A small depth camera, 55 g, looks out of the front of a delivery robot and needs a mount on the steel plate at the column's foot. With the plate's top as zero height, the lens axis is 63.5 mm up. The camera's back, 46 x 28 mm, has M3 threads 17 mm either side of the axis, and its lead leaves from the middle. In the plate are two M4 threads, 15 mm either side of the centre line and 24 mm behind the camera's back. Column tubes stand to left and right with 70 mm between them. The lens, 20 mm across, pokes into a 21 mm hole in the outer cover. It sits indoors behind covers; 300 a year.

The load is next to nothing; position is what counts, because the lens has 0.5 mm around it. A plain angle from 3 mm aluminium sheet, laser-cut and bent once, holds the camera square to the plate.

The upright is 78.5 mm high, 15 mm above the lens axis, so it backs the whole camera. The foot runs 34 mm to the rear, 10 mm past its screws. At 52 mm wide, the bracket keeps 9 mm from each column tube.

A 14 mm hole behind the lens lets the lead out straight backward. The screw holes are 4.5 mm in the foot, and at the camera they are upright slots, 3.4 mm wide and 5.4 mm long. Their play lets the lens be centred in the cover's hole before the screws are tightened: sideways by 0.25 mm at the foot and 0.2 mm at the camera, and up and down by the slots' 1.2 mm each way. The cover is tried on for this before the robot's deck goes on, while a key still reaches the screws. Round 3.4 mm holes at the camera would give only 0.2 mm up and down, or 0.7 mm with the gap around the lens, and that is too little: a bend 1 degree out moves the lens's front, 36 mm ahead of the upright, by 0.6 mm, and the upright's height may be 0.3 mm out as well, 0.9 mm in all. The bracket is tumbled to take off the burrs next to the lead, then anodised.

The part in OpenSCAD (millimetres):

```openscad
// Camera bracket.

$fn = 96;

PLATE_T = 3;
ALLOY_BEND = 4;
CLEAR_3 = 3.4;  // clearance holes
CLEAR_4 = 4.5;
RIVET_HEAD = 1.5;
LID_TOP = 190;
SLOT_H = 45;
FLOOR_Z = LID_TOP + SLOT_H;
FLOOR_TOP = FLOOR_Z + PLATE_T;
CAMERA_Z = 338;
UPPER_TUBE = 30;
FOOT_T = 5;
FOOT_Z = FLOOR_TOP + UPPER_TUBE + RIVET_HEAD;
SPINE_Z = FOOT_Z + FOOT_T;
CAMERA_BACK = -304;
CAMERA_SCREW_X = 17;
CAMERA_FOOT_HOLES = [for (x = [-15, 15]) [x, -280]];

WIDTH = 52;
FOOT_L = 34;
eps = 0.01;

function arc(c, r, from, to, steps = 24) =
    [for (i = [0 : steps]) let (a = from + (to - from) * i / steps) c + r * [cos(a), sin(a)]];

// Section of a sheet folded once into an L: its outer faces lie on the axes, and radius is that of the outer bend.
module folded(length, height, t, radius) {
    c = [radius, radius];
    polygon(concat(
        [[0, height]],
        arc(c, radius, 180, 270),
        [[length, 0], [length, t]],
        arc(c, radius - t, 270, 180),
        [[t, height]]
    ));
}

// Upright slot, centred.
module slot(length, d) {
    hull()
        for (y = [-1, 1])
            translate([0, y * (length - d) / 2])
                circle(d = d);
}

// y = 0 is the camera's seat, z = 0 the top of the steel plate.
module camera_bracket() {
    eye = CAMERA_Z - SPINE_Z;
    difference() {
        rotate([90, 0, 90])
            linear_extrude(WIDTH, center = true)
                folded(FOOT_L, eye + 15, PLATE_T, ALLOY_BEND + PLATE_T);

        translate([0, PLATE_T + eps, eye])
            rotate([90, 0, 0])
                linear_extrude(PLATE_T + 2 * eps) {
                    circle(d = 14);
                    for (x = [-CAMERA_SCREW_X, CAMERA_SCREW_X])  // upright, to set the lens's height
                        translate([x, 0])
                            slot(CLEAR_3 + 2, CLEAR_3);
                }

        for (p = CAMERA_FOOT_HOLES)
            translate([p.x, p.y - CAMERA_BACK, -eps])
                cylinder(d = CLEAR_4, h = PLATE_T + 2 * eps);
    }
}

camera_bracket();
```
